An air filter regulator has to stand above the deck of a training bench, where its knob and gauge can be reached and its bowl drained. Design what holds it.

Datum is the centre line of one deck slot, at the deck's surface. The slot is 8 mm wide, takes M5 nuts and runs along the bench. The regulator's body is a 40 mm cube with its middle 160 mm above the deck and 40 mm in front of the slot. Its back has two M4 threads, 8 mm deep, 24 mm apart and level with its middle. The bowl hangs 96 mm below the middle, and hoses leave to left and right.

It weighs 0.26 kg, but reckon with a 50 N pull on a hose, to the front or the rear. 100 a year, dry room.

The pull decides this part, not the weight: 50 N at 160 mm gives 8 N m at the foot.

One strip of S235, 5 mm thick and 44 mm wide, is laser-cut, bent once and powder-coated. The upright's front face lies 20 mm before the slot, where the regulator's back is. It is 178 mm high, 18 mm above the screws. The foot runs back 34 mm under the upright and past the slot.

Two 5.5 mm holes, 24 mm apart, sit over the one slot, so the bracket can slide along the bench before it is tightened. They leave 33 mm of width at the foot's weakest section, where 8,000 / (33 × 5² / 6) = 58 MPa, a quarter of the yield strength.

Two 4.5 mm holes at 160 mm take M4 screws from behind. M4 × 12 leaves 7 mm in the 8 mm threads. The front stays free for the bowl, with 64 mm under its drain.

The model, in CadQuery:

```python
"""Regulator bracket."""

import cadquery as cq

CLEAR = {3: 3.4, 4: 4.5, 5: 5.5, 6: 6.6, 8: 9, 10: 11}  # ISO 273 clearance holes
EAR = 5
REGULATOR_Z = 160
REGULATOR_SCREWS = 12


def holes(plane, origin, diameter, depth):
    """A pair of holes, one on each side of the origin."""
    return (
        cq.Workplane(plane, origin=origin)
        .pushPoints([(-REGULATOR_SCREWS, 0), (REGULATOR_SCREWS, 0)])
        .circle(diameter / 2)
        .extrude(depth)
    )


# A bent sheet: the inside radius is one thickness
bracket = (
    cq.Workplane("YZ")
    .polyline([
        (-20, REGULATOR_Z + 18),
        (-20, 0),
        (14, 0),
        (14, EAR),
        (-20 + EAR, EAR),
        (-20 + EAR, REGULATOR_Z + 18),
    ])
    .close()
    .extrude(22, both=True)
)
bracket = bracket.edges(cq.selectors.NearestToPointSelector((0, -20, 0))).fillet(2 * EAR)
bracket = bracket.edges(cq.selectors.NearestToPointSelector((0, -20 + EAR, EAR))).fillet(EAR)

bracket = bracket.cut(holes("XY", (0, 0, 0), CLEAR[5], EAR))
bracket = bracket.cut(holes("XZ", (0, -20, REGULATOR_Z), CLEAR[4], -EAR))

result = bracket
```
